Design the door over the battery bay in the cart's left side. It must swing 175 degrees so that the battery can be drawn out past it.

Distances run along the cart from the hinge pin, inward from the skirts' outer face, and up from the floor. The pin stands 6 mm outside that face. Two hinge leaves present a flat side 5 mm from the pin, square to the skirts and reaching 34.5 mm inward, tapped M4 at 22 mm inward and 140, 190, 315 and 365 mm up.

The quarter-turn latch has an M22 barrel, centred 845 mm along and 265 mm up. Its cam hooks behind a hanger that starts 885 mm along, 2 mm inward. The next skirt begins at 893 mm. Neighbouring skirts run from 100 to 428 mm up. Battery plug and handle come within 38 mm of the outer face. Hands touch every edge. 40 a year.

The door has to lie flush with the skirts, yet its hinge leaves stand square to them. One folded flange solves that: a 2 mm DC01 sheet, laser-cut, with a single bend along the hinge edge.

The flange is 36 mm deep, so it covers the 34.5 mm leaf, and carries four 4.5 mm holes, 22 mm in from the face. The leaf itself is 886 x 328 mm, the height of the skirts. Its free end stops 2 mm short of the next skirt and overlaps the hanger by 6 mm. Since the hanger lies 2 mm in, a 2 mm sheet rests on it while its outside stays flush.

A 22.5 mm hole takes the latch, 840 mm from the folded edge. The inside bend radius is 2 mm, equal to the sheet. The cut edges round the rim have a 0.3 mm break, which also helps the paint to hold there. The four free corners, two on the leaf and two on the flange, are rounded to a 3 mm radius in the laser cut, and the break runs on round them. Left square, each would keep a sharp 2 mm edge across the sheet, which the break misses and hands meet too.

CAD program (CadQuery, mm):

```python
"""Battery door.

It lies on its outer face: x runs along the cart from the folded edge, 5 mm past the hinge pin,
y runs up from the door's mid-height, 264 mm above the floor, and z runs inward.
"""

import math
import cadquery as cq

SIDES = (-1, 1)
EDGE_BREAK = 0.3  # cut edges that lie open are broken before coating
CORNER_R = 3  # the free corners of leaf and flange, rounded in the laser cut
WIDTH = 2000
HEIGHT = 550
DECK_T = 10
WEB_H = 100
FLANGE_T = 10
WEB_Z = HEIGHT - DECK_T - WEB_H
FRAME_Z = WEB_Z - FLANGE_T
CLEARANCE = 100
SKIN_T = 2
SKIRT_TOP = FRAME_Z - 2
HINGE_X, HINGE_Y, HINGE_ZS = -WIDTH / 2 - 6, -440, (165, 340)
KNUCKLE_D = 10
HINGE_SCREW_X = 28
HINGE_PITCH = 50
DOOR_EDGE = HINGE_Y + KNUCKLE_D / 2
DOOR_END = 451
DOOR_WALL_H = 36
LATCH_Y = 405
LATCH_Z = 265
PANEL_HOLE = 22.5

HINGE_SCREW_ZS = [z + s * HINGE_PITCH / 2 for z in HINGE_ZS for s in SIDES]
DOOR_Z = (CLEARANCE + SKIRT_TOP) / 2
DOOR_L = DOOR_END - DOOR_EDGE
DOOR_H = SKIRT_TOP - CLEARANCE


def folded_door():
    """The door as it leaves the brake."""
    door = (
        cq.Workplane("XZ")
        .workplane(offset=-DOOR_H / 2)
        .moveTo(DOOR_L, 0)
        .lineTo(2 * SKIN_T, 0)
        .tangentArcPoint((0, 2 * SKIN_T), relative=False)
        .lineTo(0, DOOR_WALL_H)
        .lineTo(SKIN_T, DOOR_WALL_H)
        .lineTo(SKIN_T, 2 * SKIN_T)
        .tangentArcPoint((2 * SKIN_T, SKIN_T), relative=False)
        .lineTo(DOOR_L, SKIN_T)
        .close()
        .extrude(DOOR_H)
    )
    latch_hole = (
        cq.Workplane("XY")
        .center(LATCH_Y - DOOR_EDGE, LATCH_Z - DOOR_Z)
        .circle(PANEL_HOLE / 2)
        .extrude(SKIN_T)
    )
    hinge_holes = (
        cq.Workplane("YZ")
        .pushPoints([(z - DOOR_Z, HINGE_X + HINGE_SCREW_X + WIDTH / 2) for z in HINGE_SCREW_ZS])
        .circle(4.5 / 2)
        .extrude(SKIN_T)
    )
    return (
        door.cut(latch_hole)
        .cut(hinge_holes)
        .edges("(|Z and >X) or (|X and >Z)")
        .fillet(CORNER_R)
    )


result = (
    folded_door()
    .faces("|Y or >X or >Z")
    .edges()
    .filter(lambda edge: not math.isclose(edge.Length(), SKIN_T, abs_tol=0.01))
    .chamfer(EDGE_BREAK)  # it runs on round the corners
)
```
